A wheel of 70 mm diameter has to be hung under a mobile robot's chassis. The chassis is a steel plate 6 mm thick, its underside 64 mm above the floor, with two 6.6 mm holes 18 mm apart along the direction of travel. The plate's edge runs 8 mm outside the line of these holes and 14.5 mm inside the wheel's middle. The wheel turns on a shoulder screw with an M8 thread 13 mm long and a 25 mm shoulder. Its axis is level, across the direction of travel, midway between the two holes and 35 mm above the floor. The wheel has two rows of rollers, which bear on the floor in turn, 6 mm to each side of its middle. When the robot is about to tip, two such wheels carry all its 70 kg, so this one takes 340 N. Nothing may hang lower than 20 mm, because of door thresholds. 200 are wanted each year.

A plain rectangular block does this: threads for the chassis in its top, and a thread for the wheel through its side. It is cut from 30 x 20 mm aluminium flat bar, 39 mm long, so only sawing, drilling and tapping remain.

The wheel's middle lies 12.5 mm outside the block's face. The block stands 2 mm out past the plate, so the wheel's 340 N tries to tip it over the plate's edge, 8 mm from the screws. The outer row of rollers has the longest lever, 14.5 + 6 = 20.5 mm from that edge: 340 × 20.5 / 8 = 871 N, shared by two M6 screws. That is small beside their preload.

The M8 thread goes right through the 20 mm, and the wheel's screw uses 13 mm of it, 1.6 diameters, which is enough in 6061-T6. The M6 threads are 14 mm deep and their drill points end 7.5 mm above the level of the M8 hole. Below the axis 10 mm of block remains, so its underside is 25 mm above the floor.

The model, in OpenSCAD:

```openscad
// Wheel block.

$fn = 96;
eps = 0.01;

CHASSIS_Z = 64;
PITCH = [[6, 1], [8, 1.25]];

OMNI_D = 70;
BLOCK_L = 30;
BLOCK_T = 20;
BLOCK_LOW = 25;
BLOCK_SCREWS_X = [-9, 9];

// A tapped hole down from the origin; a thread is plain at its major diameter.
module tapped(size, length) {
    pitch = lookup(size, PITCH);
    r = (size - pitch) / 2;
    depth = length + 2 * pitch;
    point = r / tan(59);
    rotate_extrude()
        polygon([
            [0, eps],
            [size / 2, eps],
            [size / 2, -length],
            [r, -length],
            [r, -depth],
            [0, -depth - point]
        ]);
}

module wheel_block() {
    difference() {
        translate([-BLOCK_L / 2, -BLOCK_T / 2, BLOCK_LOW])
            cube([BLOCK_L, BLOCK_T, CHASSIS_Z - BLOCK_LOW]);

        for (x = BLOCK_SCREWS_X)
            translate([x, 0, CHASSIS_Z])
                tapped(6, 14);

        translate([0, BLOCK_T / 2, OMNI_D / 2])
            rotate([-90, 0, 0])
                tapped(8, BLOCK_T + 3);
    }
}

wheel_block();
```
